- Shapes the shielding gas round a robot welding arc.
- Datum: the nozzle's rear face, seated on an insulator; + is forward.
- Insulator: M18 × 1.5 male nose, ending at +12.
- Ceramic baffle, held by the nozzle: flange 16.2 mm across from +12 to +14.5; body 13.2 mm across or less to +30. Gas leaves it sideways at +17.
- Contact tip: 9 mm across from +39 to +57, then tapering to 7 mm at +75. It should stand 3 to 8 mm proud.
- Room: 27 mm across, but 20 mm at the mouth, to reach into joints.
- Fitted and removed by gloved hand, about 3 N m.
- 50 N sideways at the mouth in a crash.
- 250 °C and constant spatter.
- 2,000 a year.

Copper spreads the arc's heat and so keeps the mouth cooler. The nozzle is turned from thick-walled tube and chrome plated, because spatter sticks to bare copper.

It is 70 mm long, so the tip stands 5 mm proud. At 21.5 mm across it keeps 1.75 mm of wall over the thread. A step at +14.9 traps the baffle's flange with 0.4 mm of play; without play the ceramic could take the thread's force and crack.

Ahead of the step the chamber is 15 mm, which leaves 0.9 mm round the baffle for gas. It narrows to 13 mm at +57, for a 2 mm gap round the tip. Outside, a cone from +44 brings the mouth down to 17.8 mm, with a rounded rim.

For grip there are 68 straight knurl grooves, 15 mm long. A shallow round waist lies behind them.

The part in CadQuery (millimetres):

```python
"""Nozzle. Z points forward, from the rear face."""

import cadquery as cq

EDGE = 0.3
NOZZLE_THREAD = (18, 1.5)
NOSE_L = 12  # ends short of the nozzle's waist; half a diameter of thread is stronger than this thin nose
NOZZLE_D, NOZZLE_L, NOZZLE_EDGE = 21.5, 70, 0.6
MOUTH_D, MOUTH_ROUND = 17.8, 0.8
MOUTH_BORE = 13
CONE_Z = 44
WAIST_Z, WAIST_R, WAIST_DEPTH = 21, 2, 1.2
KNURL_FROM, KNURL_TO = 23, 38
KNURL_TEETH, KNURL_DEPTH = 68, 0.3
CHAMBER_D, THROAT_Z = 15, 57
NOZZLE_RELIEF_D, NOZZLE_RELIEF_W = 18.4, 3
BAFFLE_FLANGE_L = 2.5
BAFFLE_PLAY = 0.4
NOZZLE_STEP = NOSE_L + BAFFLE_FLANGE_L + BAFFLE_PLAY


def turned(*corners):
    """Round body about Z, through corners (diameter, z), closed along the axis."""
    ends = [(0, z) for d, z in (corners[-1], corners[0]) if d]
    points = [(d / 2, z) for d, z in corners] + ends
    return cq.Workplane("XZ").polyline(points).close().revolve(360, (0, 0, 0), (0, 1, 0))


thread_d = NOZZLE_THREAD[0]
bore = turned((thread_d, 0), (thread_d, NOZZLE_STEP), (CHAMBER_D, NOZZLE_STEP), (CHAMBER_D, CONE_Z), (MOUTH_BORE, THROAT_Z),
              (MOUTH_BORE, NOZZLE_L))
relief = (
    cq.Workplane("XY", origin=(0, 0, NOZZLE_STEP - NOZZLE_RELIEF_W))
    .circle(NOZZLE_RELIEF_D / 2)
    .extrude(NOZZLE_RELIEF_W)
)
waist = (
    cq.Workplane("XZ")
    .moveTo(NOZZLE_D / 2 - WAIST_DEPTH + WAIST_R, WAIST_Z)
    .circle(WAIST_R)
    .revolve(360, (0, 0, 0), (0, 1, 0))
)
# straight knurl, 90 degree grooves
knurl = (
    cq.Workplane("XY", origin=(0, 0, KNURL_FROM))
    .polarArray(NOZZLE_D / 2, 0, 360, KNURL_TEETH)
    .polygon(4, 2 * KNURL_DEPTH)
    .extrude(KNURL_TO - KNURL_FROM)
)

inner, outer = cq.selectors.RadiusNthSelector(0), cq.selectors.RadiusNthSelector(-1)
nozzle = (
    turned((NOZZLE_D, 0), (NOZZLE_D, CONE_Z), (MOUTH_D, NOZZLE_L))
    .cut(bore)
    .cut(relief)
    .cut(waist)
)
nozzle = nozzle.faces(">Z").edges(outer).fillet(MOUTH_ROUND)
nozzle = nozzle.faces("<Z").edges(outer).chamfer(NOZZLE_EDGE)
nozzle = nozzle.faces("<Z").edges(inner).chamfer(EDGE)
nozzle = nozzle.faces(">Z").edges(inner).chamfer(EDGE)

result = nozzle.cut(knurl)
```
